Please design the threaded tail of a clamp's handle. It holds the screw that sets the clamping force, and it stays in the handle for life.

Distances run along the screw's axis from the handle's end face:

- The handle's end is a round sheet channel, 17 mm outside and 12 mm inside, with a slot along its underside.
- The screw is M8 x 1.25, 40 mm long. Its rear end stands 30.4 mm behind the face at the normal setting. It is pushed rearwards with 2.8 kN.
- A lock nut, 6.8 mm high and 13 mm across flats, is jammed against the rear of your part and must lie wholly on the screw at that setting.
- Inside the handle, a moving link comes to within 8 mm of the end face.

The frame is case hardened after assembly, yet the thread must be cut cleanly. Expect damp. Quantity: 20,000 a year.

The thread has to be tapped true to the handle, so it is cut after the bush is welded in. That calls for a soft, weldable steel: C10C, cold formed and pierced like a nut. The bush is stopped off against the carbon, so it stays soft when the frame is hardened. The frame is then nickel plated, bush and all, against the damp.

- **Spigot:** 11.9 mm across and 6 mm long. It centres the bush in the 12 mm channel and stays 2 mm clear of the link.
- **Flange:** 17 mm, flush with the handle for the weld. A cone then brings it down to 12.5 mm, close to the nut's 13 mm.
- **Length:** 21 mm behind the face. This leaves 9.4 mm of screw for the 6.8 mm nut.
- **Thread:** the rear 16 mm, nearly 13 turns of M8. The bore ahead of it is opened to 8.2 mm, so the tap cuts only that length.

The part in CadQuery (millimetres):

```python
"""Tail bush."""

import cadquery as cq

HOLD_W = 17
TAIL_L, TAIL_D, TAIL_LAND, TAIL_CONE = 21, 12.5, 1, 8
SPIGOT_D, SPIGOT_L, RELIEF_D, THREAD_FROM = 11.9, 6, 8.2, 5
TAIL_PROFILE = [(SPIGOT_D / 2, -SPIGOT_L), (SPIGOT_D / 2, 0), (HOLD_W / 2, 0), (HOLD_W / 2, TAIL_LAND), (TAIL_D / 2, TAIL_CONE), (TAIL_D / 2, TAIL_L)]
FORCE_D = 8

bush = (
    cq.Workplane("XZ")
    .polyline(TAIL_PROFILE + [(FORCE_D / 2, TAIL_L), (FORCE_D / 2, THREAD_FROM), (RELIEF_D / 2, THREAD_FROM), (RELIEF_D / 2, -SPIGOT_L)])
    .close()
    .revolve(360, (0, 0, 0), (0, 1, 0))
)

result = bush
```
